Two jaws of a small air gripper slide apart in this part, which bolts to the front of the housing. Datum: x jaw travel, y = 0 at the housing face, fingers toward −y, z = 0 mid-plane.

- Jaws: blocks 8 high, back at y −4.7, each on two rows of 2 mm crossed rollers centred at y −10, z ±4.25. Rows load from the ends.
- Each jaw brings a moment of 5.2 N m about z, or 245 N across the way at each end roller.
- Levers, 7.9 thick, reach through from the housing into the jaws and sweep out to x ±19.7.
- A wedge nose, 18.4 wide and 4 thick, comes forward to y −6.4.
- Housing: face 46 x 25, M2.5 threads at x ±18.25, z ±9; 2.5 mm dowels at x ±9, z −9, standing out 4.
- Dry, greased; 1,000 a year.

Rollers at 245 N need hard raceways, and the part also needs many milled features. 16MnCr5 gives both: it is milled soft, then case hardened and ground at the raceways.

A channel 9 high and 7.5 deep leaves 0.5 above and below the jaws and 0.2 behind them. Each wall has a 90° vee with a small relief at its root for the grinding wheel. Countersinks at the ends lead the rollers in.

The guide is 12 deep, which leaves about 0.6 of flat wall ahead of each vee. A window of 40.4 x 8.4 through the channel floor passes the levers and the wedge nose.

Screw heads sink into counterbores 4 deep. These come within 0.6 of the vee's root, which I accept because the rollers bear on the flanks.

One dowel gets a round hole and the other a slot that points at it, so the pin spacing cannot jam the fit.

The part in FreeCAD (millimetres):

```python
"""Guide."""

import math
import FreeCAD as App
import Part
from FreeCAD import Vector

SIDES = (1, -1)
EDGE = 0.3  # chamfer at the mouths of the dowels' hole and slot
BREAK = 0.2  # chamfer on outer edges and the channel's mouth
POINT = 140  # angle of the drills' points
FLANGE_W = 46
GUIDE_L, GUIDE_T, GUIDE_CORNER = 12, 24, 1
CHANNEL_H, CHANNEL_DEPTH = 9, 7.5
WINDOW_W, WINDOW_H, WINDOW_R = 40.4, 8.4, 1.6
SCREW_X = 18.25
SCREW_Z = 9
SCREW_HOLE, COUNTERBORE_D, COUNTERBORE_MOUTH, COUNTERBORE_DEPTH = 2.9, 5.2, 5.5, 4
DOWEL_L = 10
DOWEL_IN_BODY = 6
DOWEL_SLIP = 2.52
DOWELS = [(side * 9, -SCREW_Z) for side in SIDES]  # x, z; both in one rail
DOWEL_SLOT = 3.3  # the guide's second hole is a slot that points at the first
REAM_STOCK, REAM_SPARE = 0.2, 1  # the drill is this much thinner than the reamer, and goes this much deeper
JAW_H = 8
RACE_Y = -10
ROLLER_D = 2
RELIEF_W, RELIEF_DEPTH = 0.4, 0.1  # run-out for the wheel at the root of each vee
GUIDE_ENTRY = 2.6
SCREWS = [(a * SCREW_X, b * SCREW_Z) for b in SIDES for a in SIDES]
DOWEL_IN_GUIDE = DOWEL_L - DOWEL_IN_BODY + 0.5
RACE_Z = (JAW_H + CHANNEL_H) / 4
VEE = ROLLER_D / math.sqrt(2)  # from the rollers' centres to the root of each vee


def bevelled(width, height, along, up):
    """Corners of a rectangle whose own corners are cut off."""
    w, h = width / 2, height / 2
    right = [(w - along, -h), (w, up - h), (w, h - up), (w - along, h)]
    return right + [(-x, -y) for x, y in right]


GUIDE_FACE = bevelled(FLANGE_W, GUIDE_T, GUIDE_CORNER, GUIDE_CORNER)


def outline(corners):
    """A face through corners (x, y, z)."""
    points = [Vector(*c) for c in corners]
    return Part.Face(Part.makePolygon(points + points[:1]))


def point_length(d):
    return d / 2 / math.tan(math.radians(POINT / 2))


def hole_form(steps, mouth=0, flat=False):
    """The room of a hole that goes down from z = 0 in steps (diameter, depth), with a countersink and a drill's point."""
    first, (last, deepest) = steps[0][0], steps[-1]
    wall, top = ([(mouth / 2, 0)], (mouth - first) / 2) if mouth else ([], 0)
    for d, depth in steps:
        wall += [(d / 2, -top), (d / 2, -depth)]
        top = depth
    profile = [(0, 0), *wall, (0, -deepest - (0 if flat else point_length(last)))]
    return outline([(x, 0, z) for x, z in profile]).revolve(Vector(0, 0, 0), Vector(0, 0, 1), 360)


def reamed(d, depth):
    return hole_form([(d, depth), (round(d - REAM_STOCK, 1), depth + REAM_SPARE)], d + 2 * EDGE)


def facing(at, normal):
    return App.Placement(Vector(*at), App.Rotation(Vector(0, 0, 1), Vector(*normal))).toMatrix()


def vee(way, root):
    """Section (y, z) of a roller groove whose root is at that height and points up (1) or down (-1)."""
    half = [(RELIEF_W / 2, RELIEF_DEPTH), (RELIEF_W / 2, -RELIEF_W / 2), (VEE, -VEE)]
    return [(RACE_Y + y, root + way * z) for y, z in half + [(-y, z) for y, z in reversed(half)]]


def slot_section(mouth, floor, width, lead):
    """Section (y, across) of a slot with a chamfered mouth."""
    wall = [(mouth, width / 2 + lead), (mouth + math.copysign(lead, floor - mouth), width / 2), (floor, width / 2)]
    return wall + [(y, -across) for y, across in reversed(wall)]


def groove(section):
    """The room of a section (y, z) that runs along x past both ends."""
    return outline([(-FLANGE_W, y, z) for y, z in section]).extrude(Vector(2 * FLANGE_W, 0, 0))


guide = outline([(x, 0, z) for x, z in GUIDE_FACE]).extrude(Vector(0, -GUIDE_L, 0))
ends = [e for e in guide.Edges if abs(e.CenterOfMass.y + GUIDE_L / 2) > GUIDE_L / 4]
guide = guide.makeChamfer(BREAK, ends)

# Channel with its two raceways
guide = guide.cut(groove(slot_section(-GUIDE_L, CHANNEL_DEPTH - GUIDE_L, CHANNEL_H, BREAK)))
for side in SIDES:
    guide = guide.cut(groove(vee(side, side * (RACE_Z + VEE))))
for a in SIDES:
    for b in SIDES:
        # A countersink on the axis of a row of rollers
        mouth = Vector(a * FLANGE_W / 2, RACE_Y, b * RACE_Z)
        guide = guide.cut(Part.makeCone(GUIDE_ENTRY / 2, 0, GUIDE_ENTRY / 2, mouth, Vector(-a, 0, 0)))

# Window for the levers
window = Part.makeBox(WINDOW_W, GUIDE_L, WINDOW_H, Vector(-WINDOW_W / 2, -GUIDE_L, -WINDOW_H / 2))
window = window.makeFillet(WINDOW_R, [e for e in window.Edges if abs(e.Length - GUIDE_L) < 1e-6])
guide = guide.cut(window)

screw_hole = hole_form([(COUNTERBORE_D, COUNTERBORE_DEPTH), (SCREW_HOLE, GUIDE_L)], COUNTERBORE_MOUTH, flat=True)
for x, z in SCREWS:
    guide = guide.cut(screw_hole.transformed(facing((x, -GUIDE_L, z), (0, -1, 0))))

# A round hole for one dowel, a slot for the other
x, z = DOWELS[0]
guide = guide.cut(reamed(DOWEL_SLIP, DOWEL_IN_GUIDE).transformed(facing((x, 0, z), (0, 1, 0))))

x, z = DOWELS[1]
r = DOWEL_SLIP / 2
half = DOWEL_SLOT / 2 - r
a, b = Vector(x - half, 0, z + r), Vector(x + half, 0, z + r)
c, d = Vector(x + half, 0, z - r), Vector(x - half, 0, z - r)
slot = Part.Wire([
    Part.LineSegment(a, b).toShape(),
    Part.Arc(b, Vector(x + DOWEL_SLOT / 2, 0, z), c).toShape(),
    Part.LineSegment(c, d).toShape(),
    Part.Arc(d, Vector(x - DOWEL_SLOT / 2, 0, z), a).toShape(),
])
guide = guide.cut(Part.Face(slot).extrude(Vector(0, -DOWEL_IN_GUIDE, 0)))
rim = [
    e for e in guide.Edges
    if abs(e.CenterOfMass.y) < 1e-6 and (e.CenterOfMass - Vector(x, 0, z)).Length < DOWEL_SLOT
]
guide = guide.makeChamfer(EDGE, rim)

result = guide
Part.show(result)
```
